Please design the base of a six-axis robot arm; it holds the arm to the floor and houses its cables. Heights are from the floor, radii from the vertical turning axis.

- Floor: four M16 anchors on a 360 mm square, two 12 mm dowels at x −180, y ±135.
- Reducer output: 140 mm across, face at 110, twelve M10 threads on a 112 mm circle, the first at 15° from x, screwed from below; 8 mm dowel at 30° on the same circle. The reducer's case turns with the turret, from 116 up.
- Grease: it reaches the middle of that face through a 10 mm pipe with an M8 end, which comes in level from the +y side at x 0, 103 high, between the cable loop's two runs.
- Turret: underside at 248, turning ±170°. Its buffer, 32 mm across at x 168 when at 0°, hangs down to 212 and must be stopped at ±171.4° with 6 kN. At 0° a 4 mm gauge pin passes down through the turret at x 0, y 191.
- Cable loop: 30 mm thick, its centre at radius 140 and from about 40 to 182 high. Its fixed end has a clamp with an M6 screw at x 103, y 80, seated at 22.
- Connector plate: 196 by 176 mm, upright at x 334 on 4 mm of gasket, centred at 110, held by eight M5 screws, with parts behind it.

Load: 3,000 N m tilting, 1,000 N m turning. Drips and paint mist. 400 a year.

The base needs a stiff post in the middle and an open ring round it for the cables. One hollow sand casting in A356 gives both, and 400 a year suits sand moulds.

The pedestal has an 80 mm radius and a wall of about 9 mm. It is hollow from below, so the twelve M10 screws go in from underneath through an 18 mm plate. Tilting loads the worst screw with 4 × 3,000 / (12 × 0.112) = 8.9 kN. A 4 mm deep pilot centres the reducer, and a radial slot takes the dowel, so the two do not fight.

The drum's wall is about 7 mm thick and leaves the loop room on both sides. It ends at 245, 3 mm under the turret. Left open, that gap would let paint mist in to the cables all round. A felt strip, 6 mm thick and 27 mm high, closes it. It is glued round the stepped band from 222 up, where it has 26 mm of room, so it is squeezed by 1 mm and rubs under the turret's edge. It goes on from outside with the turret in place, and can be renewed the same way when paint has hardened it. The strip is a piece of its own; the model below is the casting alone. An 18 mm wide rib on the wall meets the buffer: asin((9 + 16) / 168) = 8.6° short of half a turn.

The foot is 426 mm square and 18 mm thick, with the anchors outside the drum. A box at the rear carries the connector plate over a 160 by 140 mm mouth, which also gives access to the cable clamp.

CAD program (FreeCAD, mm):

```python
"""Base."""

import math

import FreeCAD as App
import Part
from FreeCAD import Vector

DRAFT = 1.5  # degrees on sand castings
STOCK = 3  # on cast faces that are machined
LEAD = 0.5  # lead-in chamfer of seats and spigots
GRIP = 0.02  # play of the dowel across its slot
PITCH = {3: 0.5, 4: 0.7, 5: 0.8, 6: 1, 8: 1.25, 10: 1.5, 12: 1.75, 16: 1.5}  # M16 is a fine thread here, not that of the anchors
TAP_DRILL = {3: 2.5, 4: 3.3, 5: 4.2, 6: 5, 8: 6.8, 10: 8.5, 12: 10.2, 16: 14.5}
CLEAR = {3: 3.4, 4: 4.5, 5: 5.5, 6: 6.6, 8: 9, 10: 11, 12: 13, 16: 18}
MAIN_DOWEL = (8, 20)
SLOT_PLAY = 0.5  # each way, toward the axis and from it, in the slot that takes the reducer's dowel
ZERO_D = 4  # a gauge pin of this size passes from link to link when an axis stands at its zero
PIPE_D = 10
SUMP_D, SUMP_DEPTH, SUMP_WAY = 70, 11, 7  # a recess that gathers the grease at a carrier's face, and the depth of the way into it
RV_OUT_D = 140
RV_BOLT_PCD = 112
RV_TAPS = 12
RV_PILOT_DEPTH = 4  # the reducer's output, its carrier, enters the pedestal so far
J1_Z = 110  # output face of the J1 reducer above the floor
RV_DOWEL_TURN = 30
FOOT_W, FOOT_T, FOOT_R, FOOT_BLEND, ANCHOR_SPAN = 426, 18, 30, 5, 360  # for M16 anchors
DRUM_R, DRUM_H, BAND_Z, BAND_IN, BASE_WALL = 203, 245, 222, 7.5, 7  # a felt strip, 6 x 27, is glued round the band against paint mist
BOX_X, BOX_W, BOX_H = 330, 226, 210  # its far end
MOUTH_W, MOUTH_Z = 160, (40, 180)  # behind the connector plate
PEDESTAL_R, PEDESTAL_T, PEDESTAL_BORE = 80, 18, 144
FOOT_DOWELS, FOOT_DOWEL_D = [(-180, y) for y in (-135, 135)], 12  # they find the robot's place on its floor plate again
RIB_R, RIB_W, RIB_Z = 162, 18, (212, 234)  # the turret's buffer meets this rib at 171.4 degrees
J1_ZERO_Y = 191
FLOOR_T = (16, 10)  # at the pedestal and at the drum
CLAMP_AT = (103, 80)
CLAMP_Z = 22
PANEL_W = 196
PANEL_H = 176
PANEL_RIM = 18
PANEL_Z = sum(MOUTH_Z) / 2


def ring(pcd, count, start=0):
    return [(pcd / 2 * math.cos(a), pcd / 2 * math.sin(a)) for a in (math.radians(start + 360 * k / count) for k in range(count))]


def grid(width, height):
    return [(x * width / 2, y * height / 2) for x, y in ((1, 1), (-1, 1), (-1, -1), (1, -1))]


def frame(x0, x1, y0, y1, r):
    """Corners of a rounded rectangle."""
    return [(x1 - r, y1 - r, r), (x0 + r, y1 - r, r), (x0 + r, y0 + r, r), (x1 - r, y0 + r, r)]


def disc(d):
    return [(0, 0, d / 2)]


def outline(corners, inset, z):
    """An outline lies like a belt round circles (x, y, r) of one size, anticlockwise."""
    turns = [math.atan2(yb - ya, xb - xa) - math.pi / 2 for (xa, ya, _), (xb, yb, _) in zip(corners, corners[1:] + corners[:1])]
    arcs = []
    for k, (x, y, r) in enumerate(corners):
        start = turns[k - 1]
        sweep = (turns[k] - start) % (2 * math.pi)
        circle = Part.Circle(Vector(x, y, z), Vector(0, 0, 1), r - inset)
        arcs.append(Part.ArcOfCircle(circle, start, start + sweep))
    edges = []
    for arc, following in zip(arcs, arcs[1:] + arcs[:1]):
        edges += [arc.toShape(), Part.LineSegment(arc.EndPoint, following.StartPoint).toShape()]
    return Part.Wire(edges)


def slab(corners, low, high, edge=(0, 0), draft=DRAFT):
    """An outline drawn from low to high, widest at low and drafted from there, with its lower and upper rim rounded."""
    inset = (high - low) * math.tan(math.radians(draft))
    if len(corners) == 1:
        x, y, r = corners[0]
        solid = Part.makeCone(r, r - inset, high - low, Vector(x, y, low))
    else:
        solid = Part.makeLoft([outline(corners, 0, low), outline(corners, inset, high)], True, True)
    for radius, end in zip(edge, (low, high)):
        if radius:
            solid = solid.makeFillet(radius, [e for e in solid.Edges if all(abs(v.Z - end) < 1e-4 for v in e.Vertexes)])
    return solid


def spun(profile):
    """A profile of (radius, z) turned about z."""
    points = [Vector(r, 0, z) for r, z in profile + profile[:1]]
    return Part.Face(Part.makePolygon(points)).revolve(Vector(0, 0, 0), Vector(0, 0, 1), 360)


def blend(body, limb, radius, where):
    """Two cast shapes joined, with a fillet where they meet."""
    joined = body.fuse(limb).removeSplitter()
    old = Part.Compound(body.Edges + limb.Edges)
    seams = []
    for edge in joined.Edges:
        point = edge.valueAt(edge.FirstParameter + 0.3 * (edge.LastParameter - edge.FirstParameter))
        if where(edge) and Part.Vertex(point).distToShape(old)[0] > 0.01:
            seams.append(edge)
    return joined.makeFillet(radius, seams)


def holes(spots, d, low, high):
    """Upright holes from low to high."""
    return [Part.makeCylinder(d / 2, high - low, Vector(x, y, low)) for x, y in spots]


def dowel_slot(pcd, turn, size):
    """The reducer's dowel slides into a radial slot, whose flanks clock the reducer while the pilot alone centres it."""
    corners = [(*ring(pcd + 2 * way * SLOT_PLAY, 1, turn)[0], (size[0] + GRIP) / 2) for way in (-1, 1)]
    depth = size[1] / 2 + 1
    slot = Part.Face(outline(corners, 0, J1_Z - depth)).extrude(Vector(0, 0, depth - LEAD))
    mouth = Part.makeLoft([outline(corners, 0, J1_Z - LEAD), outline(corners, -LEAD, J1_Z)], True, True)
    return slot.fuse(mouth)


RV_TAP_SPOTS = ring(RV_BOLT_PCD, RV_TAPS, 15)
PANEL_SPOTS = grid(PANEL_W - PANEL_RIM, PANEL_H - PANEL_RIM) + ring(PANEL_W - PANEL_RIM, 2) + ring(PANEL_H - PANEL_RIM, 2, 90)
PEDESTAL_TOP = J1_Z + RV_PILOT_DEPTH
INLET_Y = PEDESTAL_R - 1.5
INLET_Z = J1_Z - SUMP_WAY


def base_skin():
    foot = slab(frame(-FOOT_W / 2, FOOT_W / 2, -FOOT_W / 2, FOOT_W / 2, FOOT_R), -STOCK, FOOT_T, (0, 4))
    drum = slab(disc(2 * DRUM_R), -STOCK, BAND_Z, (0, 2), draft=1.2)
    box = slab(frame(100, BOX_X + 20, -BOX_W / 2, BOX_W / 2, 20), -STOCK, BOX_H, (0, 12), draft=1.2)
    skin = blend(drum, box, 8, lambda edge: edge.CenterOfMass.z > 0)
    skin = blend(skin, foot, FOOT_BLEND, lambda edge: min(v.Z for v in edge.Vertexes) > FOOT_T - 0.1)
    skin = skin.fuse(slab(disc(2 * (DRUM_R - BAND_IN)), BAND_Z - 5, DRUM_H + STOCK)).removeSplitter()
    return skin.cut(Part.makeBox(30, 2 * BOX_W, DRUM_H + 10, Vector(BOX_X, -BOX_W, -10)))


def base_room():
    """The cable room round the pedestal, and the connector box."""
    inner, wall = DRUM_R - BASE_WALL, BASE_WALL
    room = spun([(PEDESTAL_R + 6, FLOOR_T[0]), (inner - 6, FLOOR_T[1]), (inner, FLOOR_T[1] + 6), (inner - 4, BAND_Z - 20),
                 (inner - 9, BAND_Z - 8), (inner - 9, DRUM_H + 40), (0, DRUM_H + 40),
                 (0, PEDESTAL_TOP + STOCK), (PEDESTAL_R - 2, PEDESTAL_TOP + STOCK), (PEDESTAL_R, FLOOR_T[0] + 6)])
    box = slab(frame(130, BOX_X - 14, -BOX_W / 2 + wall, BOX_W / 2 - wall, 12), FLOOR_T[1] + 1, BOX_H - wall - 5, (4, 5), draft=1.2)
    mouth = Part.makeBox(25, MOUTH_W, MOUTH_Z[1] - MOUTH_Z[0], Vector(BOX_X - 20, -MOUTH_W / 2, MOUTH_Z[0]))
    mouth = mouth.makeFillet(10, [e for e in mouth.Edges if e.BoundBox.XLength > 20])
    room = room.fuse(box).fuse(mouth).removeSplitter()
    # J1 stop
    corners = [(-RIB_R, RIB_Z[1]), (-DRUM_R, RIB_Z[1]), (-DRUM_R, RIB_Z[0] - 60), (-RIB_R, RIB_Z[0]), (-RIB_R, RIB_Z[1])]
    rib = Part.Face(Part.makePolygon([Vector(x, -RIB_W / 2, z) for x, z in corners])).extrude(Vector(0, RIB_W, 0))
    room = room.cut(rib)
    return room.cut(slab([(*CLAMP_AT, 9)], wall, CLAMP_Z))


def pedestal_room():
    return slab(disc(PEDESTAL_BORE), -STOCK, J1_Z - PEDESTAL_T - STOCK, (0, 3))


BASE_CUTS = {
    "underside": [Part.makeBox(BOX_X + FOOT_W / 2 + 30, FOOT_W + 30, 2 * STOCK, Vector(-FOOT_W / 2 - 15, -FOOT_W / 2 - 15, -2 * STOCK))],
    "seat of the carrier screws": holes([(0, 0)], 132, J1_Z - PEDESTAL_T - 2 * STOCK, J1_Z - PEDESTAL_T),
    "rim": holes([(0, 0)], 2 * DRUM_R, DRUM_H, DRUM_H + 2 * STOCK),
    "pedestal": holes([(0, 0)], 2 * PEDESTAL_R + 4, PEDESTAL_TOP, PEDESTAL_TOP + 2 * STOCK),
    "J1 carrier pilot": [spun([(0, J1_Z), (RV_OUT_D / 2, J1_Z), (RV_OUT_D / 2, PEDESTAL_TOP - LEAD), (RV_OUT_D / 2 + LEAD, PEDESTAL_TOP),
                               (RV_OUT_D / 2 + LEAD, PEDESTAL_TOP + STOCK), (0, PEDESTAL_TOP + STOCK)])],
    "J1 carrier screws": holes(RV_TAP_SPOTS, CLEAR[10], J1_Z - PEDESTAL_T - 1, J1_Z + 0.1),
    "anchors": holes(grid(ANCHOR_SPAN, ANCHOR_SPAN), CLEAR[16], -1, FOOT_T + 0.1),
    "anchor heads": holes(grid(ANCHOR_SPAN, ANCHOR_SPAN), 34, FOOT_T - 2, FOOT_T + 0.1),
    "grease sump": holes([(0, 0)], SUMP_D, J1_Z - SUMP_DEPTH, J1_Z + STOCK),
    # A long drilling with a thread at its mouth.
    "grease way": [Part.makeCylinder(TAP_DRILL[8] / 2, PEDESTAL_R - SUMP_D / 2 + 0.1,
                                     Vector(0, INLET_Y + 0.1, INLET_Z), Vector(0, -1, 0))],
    "grease port": [Part.makeCylinder(8 / 2, 11 + 0.1, Vector(0, INLET_Y + 0.1, INLET_Z), Vector(0, -1, 0))],
    "grease pipe": [Part.makeCylinder((PIPE_D + 0.5) / 2, 2 * BASE_WALL + 0.1, Vector(0, DRUM_R + 0.1, INLET_Z), Vector(0, -1, 0))],
    "J1 dowel": [dowel_slot(RV_BOLT_PCD, RV_DOWEL_TURN, MAIN_DOWEL)],
    "floor dowels": holes(FOOT_DOWELS, FOOT_DOWEL_D, -1, FOOT_T + 0.1),
    "J1 zero": holes([(0, J1_ZERO_Y)], ZERO_D, DRUM_H - 8, DRUM_H + 0.1),
    # A blind thread is drilled three pitches deeper.
    "harness clamp drilling": holes([CLAMP_AT], TAP_DRILL[6], CLAMP_Z - 12 - 3 * PITCH[6], CLAMP_Z + 0.1),
    "harness clamp": holes([CLAMP_AT], 6, CLAMP_Z - 12, CLAMP_Z + 0.1),
    "connector plate": [Part.makeCylinder(5 / 2, 19 + 0.1, Vector(BOX_X - 19, y, PANEL_Z + z), Vector(1, 0, 0)) for y, z in PANEL_SPOTS],
}

base = base_skin().cut(base_room()).cut(pedestal_room())
for cuts in BASE_CUTS.values():
    for cut in cuts:
        base = base.cut(cut)

result = base.removeSplitter()
Part.show(result)
```
